Liquid gets spilled on the sloping steel panel of a laboratory instrument, which has holes for a display, lamps and keys. Design the layer that keeps it out of the display and lamps. It lies between the panel and a printed overlay with the same holes as the panel.

Positions are x from the panel's middle and s up the slope from its lower edge, in mm.
- Display opening: 46 x 15 at (-47.5, 45).
- Eight lamp holes of 3.4: x -18 and 1 at s 38, 45 and 52; x 23 and 49.7 at s 38.
- Nine key openings, 14.6 x 8.6 with 1.5 corners. Four stand upright at s 22.3, from x -65.2 at a pitch of 12; five lie flat at s 26.5, from x -11 at a pitch of 19. The keys move through them, and their silicone mat seals against the back of the panel around them.
- A label ends at s 13.2, and the flat ends at s 75.9.
- The overlay is 157 x 50.5 with 1 mm corners, centred at (0, 38.5).
- It is wiped with 70% ethanol.

Display and lamps only need light to pass, while the keys need real holes. So this is a clear polyester film with nine key openings and nothing else cut in it. Over the display and all eight lamps it is unbroken, and a spill runs down across them.

PET stands the ethanol and stays clear. The film is 0.25 mm thick and die cut, with adhesive that is left out over display and lamps so that they stay clear.

The sheet is 157 x 50.5 mm, centred at s 38.5. Its lower edge comes at s 13.25, just above the label, and its upper edge at 63.75 stays well short of the bend, where it would lift. With a label that ends at s 13.2, the gap is only 13.25 - 13.2 = 0.05 mm, less than die cutting and laying by hand can hold, so the two may overlap and lift. The film has no width to spare under the upright keys, so the label's designer is asked to take 0.5 mm off the label's upper edge: it then ends at s 12.7, which leaves 13.25 - 12.7 = 0.55 mm. The key openings match those in the panel, so no edge stands in a key's way. The narrowest strip, below the upright keys, is 22.3 - 7.3 - 13.25 = 1.75 mm, so the film has to be laid down with care there.

The part in build123d (millimetres):

```python
"""Window. A clear film, bonded between panel and overlay: it is unbroken over display and lamps, so that spills run off."""

from build123d import *

FILM = 0.25
OVERLAY = (157, 50.5)
OVERLAY_S = 38.5
KEY = (14, 8)
KEY_R = 1.2
KEY_PLAY = 0.3
DIGIT_KEYS = [(-65.2 + 12 * i, 22.3) for i in range(4)]
MODE_KEYS = [(-11 + 19 * i, 26.5) for i in range(5)]
KEYS = [Pos(x, s) * Rot(0, 0, 90) for x, s in DIGIT_KEYS] + [Pos(x, s) for x, s in MODE_KEYS]


def key_openings():
    with BuildSketch() as openings:
        with Locations(*KEYS):
            RectangleRounded(KEY[0] + 2 * KEY_PLAY, KEY[1] + 2 * KEY_PLAY, KEY_R + KEY_PLAY)
    return openings.sketch


openings = key_openings()

with BuildPart() as film:
    with BuildSketch():
        with Locations((0, OVERLAY_S)):
            RectangleRounded(*OVERLAY, 1)
        add(openings, mode=Mode.SUBTRACT)
    extrude(amount=FILM)

result = film.part
```
